- Bearing for a feeler arm that tells a cleaning robot where its row ends.
- It sits in a 10 mm reamed hole through an 8 mm aluminium plate. Distances count from the plate's front face, forward plus.
- The arm is a channel that straddles the plate. The inner faces of its legs lie at +20 and -12 mm.
- A 5.95 mm stainless pin goes through both legs and turns with the arm.
- A coil spring, 13.8 mm inside, surrounds the pivot in front of the plate and must not tilt or snag.
- The arm swings 56 degrees in all, slowly, with a few newtons on it.
- No lubrication, with sand and rain about. If it sticks, the robot doesn't see the edge.
- 1,200 a year.

A sticking pivot is the failure to avoid, so the pin gets a long bearing of a different metal. Brass runs dry on stainless steel, doesn't rust, and turns quickly from bar.

The sleeve is 31 mm long, from 19.5 mm in front of the face to 11.5 behind it. That nearly fills the 32 mm between the legs, with 0.5 mm left at each end, so the sleeve also guides the arm sideways. The 6 mm bore gives the pin 0.05 mm of play, but the press fit closes it by about 0.02 mm inside the plate, which would leave 0.03. So a 6 mm reamer goes through the sleeve after pressing, and restores the play. Over this length the arm can hardly tilt.

The rear part is 10.04 mm across and is pressed into the plate. The front part is 12 mm. Its shoulder stops the press stroke at the plate's face, and its outside serves as the spring's arbor with 1.8 mm of play, so the coils can tighten without gripping.

Seat and bore are turned in one chucking and therefore run true to each other.

The part in FreeCAD (millimetres):

```python
"""Pivot sleeve. z = 0 is the plate's front face, and z runs backward, against the brief's count."""

import FreeCAD as App
import Part
from FreeCAD import Vector

LEAD_IN = 0.5
SENSOR_OFF = -4
FORK_W = 31
PIN_D = 6
SLEEVE_SEAT_D, SLEEVE_ARBOR_D, SLEEVE_PRESS = 10, 12, 0.04


def turned(profile):
    """Half section (radius, z), ready to revolve about z."""
    points = [Vector(r, 0, z) for r, z in profile]
    return Part.Face(Part.makePolygon(points + points[:1]))


def stepped(*steps):
    """Profile of a shaft from its steps (diameter, from, to), chamfered at both ends."""
    profile = [point for d, a, b in steps for point in ((d / 2, a), (d / 2, b))]
    (r0, z0), (r1, z1) = profile[0], profile[-1]
    return [(0, z0), (r0 - LEAD_IN, z0), (r0, z0 + LEAD_IN), *profile[1:-1], (r1, z1 - LEAD_IN), (r1 - LEAD_IN, z1), (0, z1)]


SLEEVE_ENDS = (SENSOR_OFF - FORK_W / 2, SENSOR_OFF + FORK_W / 2)
PIVOT_SLEEVE = stepped((SLEEVE_ARBOR_D, SLEEVE_ENDS[0], 0), (SLEEVE_SEAT_D + SLEEVE_PRESS, 0, SLEEVE_ENDS[1]))

sleeve = turned(PIVOT_SLEEVE).revolve(Vector(0, 0, 0), Vector(0, 0, 1), 360)
sleeve = sleeve.cut(Part.makeCylinder(PIN_D / 2, FORK_W, Vector(0, 0, SLEEVE_ENDS[0])))

result = sleeve
Part.show(result)
```
